- Carries and turns one drive wheel of a robotic mower, so that the gearbox sees torque only.
- Datum: gearbox face, z outward along the axle.
- Gearbox output: 10 mm shaft with a tongue 6 mm thick, from z = 2.5 to 10.
- Two 6001 bearings (12 × 28 × 8) at z = 13 to 21 and 24 to 32, their outer rings held by a housing. The inner rings are 17 mm across outside.
- Lip seal for a 12 mm shaft at z = 34.5 to 39.
- Wheel: hub from z = 41 to 55, bore 12.1 mm with flats 9.1 mm apart; tread centre at z = 41. It must come off for service.
- A wheel cover limits the length to z = 67.8.
- 5 N m peak. A shock brings 235 N upward at the tread, with 117 N sideways at 102.5 mm radius.
- Wet grass outside the seal.
- 200,000 a year.

235 N acting 13 mm outside the outer bearing's middle, and 117 N at 102.5 mm radius, bend the 12 mm shaft with 15 N m, or 89 MPa. The ring groove beside the bearing sees 95 MPa, which stainless steel carries. The bearings set the diameter, and wet grass sets the material. I take 303 stainless because it turns freely.

The inner end is a 16 mm head. It bears on the inner ring without touching the outer one, and has a slot 6.1 mm wide for the 6 mm tongue. At 5 N m the tongue presses at about 33 MPa on average. Behind the outer bearing a groove, 11.5 mm across and 1.1 mm wide, takes a retaining ring.

Flats 9 mm apart drive the wheel from z = 41. They end at 54.8, just inside the hub's face, so the washer clamps the wheel. An M8 thread runs to z = 67. The steps behind the flats total only 16 mm², so the nut is tightened lightly.

Bearing seats and seal track are ground last.

The part in CadQuery (millimetres):

```python
"""Spindle."""

import cadquery as cq

TRACK = 306
WEB_Z = 14
DRIVE_Y = 112
SPINDLE_D = 12
BEARING_AT = (13, 24)
HEAD_D = 16
HEAD_AT = 3
SLOT_W = 6.1
SLOT_END = 10.5
UNDERCUT_D = 11.6
CHAMFER = 0.5
NUT_THREAD = 8
THREAD_LEAD_IN = 0.8
CLIP_AT = 32
CLIP_D = 11.5
CLIP_W = 1.1
FLATS, FLATS_AT = 9, TRACK / 2 - DRIVE_Y
THREAD_AT, RELIEF_W, RELIEF_D, SPINDLE_END = FLATS_AT + WEB_Z - 0.2, 2, 6.2, 67

r, c, m, neck = SPINDLE_D / 2, CHAMFER, NUT_THREAD / 2, BEARING_AT[0] + CLIP_W
profile = [(0, HEAD_AT), (HEAD_D / 2 - c, HEAD_AT), (HEAD_D / 2, HEAD_AT + c), (HEAD_D / 2, BEARING_AT[0]), (UNDERCUT_D / 2, BEARING_AT[0]), (UNDERCUT_D / 2, neck), (r, neck),
           (r, CLIP_AT), (CLIP_D / 2, CLIP_AT), (CLIP_D / 2, CLIP_AT + CLIP_W), (r, CLIP_AT + CLIP_W),
           (r, THREAD_AT - c), (r - c, THREAD_AT), (RELIEF_D / 2, THREAD_AT), (RELIEF_D / 2, THREAD_AT + RELIEF_W), (m, THREAD_AT + RELIEF_W), (m, SPINDLE_END - THREAD_LEAD_IN), (m - THREAD_LEAD_IN, SPINDLE_END), (0, SPINDLE_END)]

spindle = cq.Workplane("XZ").polyline(profile).close().revolve(360, (0, 0, 0), (0, 1, 0))
slot = cq.Workplane("XY").rect(20, SLOT_W).extrude(SLOT_END)
flats = (
    cq.Workplane("XY", origin=(0, 0, FLATS_AT))
    .pushPoints([(0, s * (FLATS / 2 + 2)) for s in (-1, 1)])
    .rect(20, 4)
    .extrude(THREAD_AT - FLATS_AT)
)

result = spindle.cut(slot).cut(flats)
```
